The piston of a hand-driven 50 mL burette wipes a 32 mm glass bore over a 63 mm stroke, draws liquid in from below and pushes it out in drops of 0.05 mL. Its rod has a shoulder 15.5 mm across that stands 7 mm above the cylinder's floor at the bottom of the stroke, and an M12 x 1 stud reaching 4.8 mm below that; a ring keyed to the rod drops two opposed pins, 1.4 mm thick, 1.9 mm long and 8.3 mm from the axis, to stop the piston unscrewing. A 26 x 2 FKM O-ring may press the seal outward but has to stay dry. Against a capped outlet the rod pushes with 366 N (4.5 bar), and it can pull as hard on a stuck piston. Liquids are watery and alcoholic titrants, acids and bases up to 1 mol/L at 15 to 40 C; output is 10,000 a year.

PTFE slides on glass without grease and resists every liquid here. It can't be injection moulded, so the piston is turned. Socket, thread and lip are cut in one chucking, which keeps the lip true to the rod.

Only a narrow band touches the glass, 32.08 mm across over a height of 1.2 mm; the body above is 31.4 mm. PTFE creeps, so the O-ring sits behind the band and keeps spreading it. Its groove opens upward, away from the liquid, and squeezes the cord from 2 to 1.6 mm.

The stud ends 0.5 mm above the socket's floor, so the rod's shoulder does the pushing, at 366/72 = 5.1 MPa. Pulling loads the 3.8 mm of thread to 366/(π × 12 × 3.8 × 0.75) = 3.4 MPa.

The top has 16 holes of 1.6 mm for the two pins. From hand-tight, the next hole is never more than 22.5 degrees further on, so the piston needn't be backed off to lock it.

The model, in OpenSCAD:

```openscad
// Piston.

$fn = 96;

GRIP = 0.08;
SQUEEZED = 0.8;  // what is left of an O-ring's cord in its gland
BORE = 32;
PISTON_H = 7;
PISTON_FLOOR = 1.7;
STUD_D = 12;
KEY_X = 8.3;
KEY_D = 1.6;
KEY_DRILL = 2.6;
KEY_HOLES = 16;
LIP_BORE = 26;
LIP_CORD = 2;
LIP_FLOOR = 1.6;
eps = 0.01;

// The (radius, height) outline, revolved about z.
module turned(points) {
    rotate_extrude() polygon(points);
}

// A round post along z.
module post(d, start, end) {
    translate([0, 0, start]) cylinder(d = d, h = end - start);
}

// A blind hole along z that ends in the drill's point.
module drilled(d, depth) {
    turned([[0, -eps], [d / 2, -eps], [d / 2, depth], [0, depth + 0.3 * d]]);
}

module tube(d, wall, length) {
    linear_extrude(length)
        difference() {
            circle(d = d);
            circle(d = d - 2 * wall);
        }
}

LIP_R = (BORE + GRIP) / 2;
RELIEF_R = STUD_D / 2 + 0.1;
RELIEF_W = 1.5;
PISTON = [[15.2, PISTON_H], [15.7, PISTON_H - 0.5], [15.7, 4.4], [LIP_R, 3.8], [LIP_R, 2.6], [15.8, 0]];

difference() {
    turned(concat([[0, PISTON_H]], PISTON, [[0, 0]]));

    // threaded socket and its relief
    post(STUD_D, PISTON_FLOOR, PISTON_H + eps);
    post(2 * RELIEF_R, PISTON_FLOOR, PISTON_FLOOR + RELIEF_W);

    // its O-ring spreads the lip
    translate([0, 0, LIP_FLOOR])
        tube(LIP_BORE + 2 * SQUEEZED * LIP_CORD, SQUEEZED * LIP_CORD, PISTON_H);

    for (i = [0 : KEY_HOLES - 1])
        rotate([0, 0, i * 360 / KEY_HOLES])
            translate([KEY_X, 0, PISTON_H])
                rotate([180, 0, 0])
                    drilled(KEY_D, KEY_DRILL);
}
```
